- The part closes the magnetic circuit round a moving coil in a laboratory balance. A field of about 0.2 T is hoped for in the coil's gap.
- Datum: chassis seat on the coil's axis, z up, in mm.
- Chassis: bore 12.05 across, 1.8 deep; an M4 screw from below reaches z 4.
- Magnet: disc 17.9 across, z 5 to 11, bonded; at most 1 T through its face.
- Pole plate on the magnet: 20 across, z 11 to 16; its rim reaches down round the magnet to z 10.5.
- Coil: 21.6 inside, 26.4 outside, z 9 to 18. It moves up to 0.3 up and down and must never touch.
- Thermistor: 3.5 across, 2 high, bonded on top, 16 from the axis, to read the magnet's temperature.
- Room: 19 radius, up to a lever stop; the coil's carrier passes at z 19.
- Dry room air; 4,000 a year.

The flux must return with little loss and the coil must run centred. Soft free-cutting steel does the first and turns easily. For the second, bore, magnet seat, thread and spigot are turned in one chucking, so they share an axis. Nickel keeps rust out of the gap.

The bore is 28 mm. It leaves 0.8 mm outside the coil, as much as the pole plate leaves inside it. With 36 mm outside, the wall has a section of 402 mm². Even 1 T through the magnet's 252 mm² would make only 0.63 T there. The 5 mm floor carries 0.9 T at the magnet's edge, still well below saturation.

The rim ends at 16 mm, level with the pole plate, so the field crosses between facing edges. Its 4 mm width also takes the thermistor.

A recess of 18 mm, 0.5 mm deep, centres the magnet for bonding. The M4 thread runs through the floor, and the screw ends 1 mm short of the magnet.

CAD program (OpenSCAD, mm):

```openscad
// Magnet pot.

$fn = 96;

pot_d = 36;
pot_bore = 28;
pot_floor = 5;
magnet_h = 6;
pole_h = 5;
pot_spigot = [12, 1.5];
magnet_seat = [18, 0.5];

pot_h = pot_floor + magnet_h + pole_h;

spigot = pot_spigot[0];
foot = pot_spigot[1];
seat = magnet_seat[0];
depth = magnet_seat[1];

module pot() {
    rotate_extrude()
        polygon([
            [2, -foot],
            [spigot / 2, -foot],
            [spigot / 2, 0],
            [pot_d / 2, 0],
            [pot_d / 2, pot_h - 0.3],
            [pot_d / 2 - 0.3, pot_h],
            [pot_bore / 2, pot_h],
            [pot_bore / 2, pot_floor + depth],
            [seat / 2, pot_floor + depth],
            [seat / 2, pot_floor],
            [2, pot_floor]
        ]);
}

pot();
```
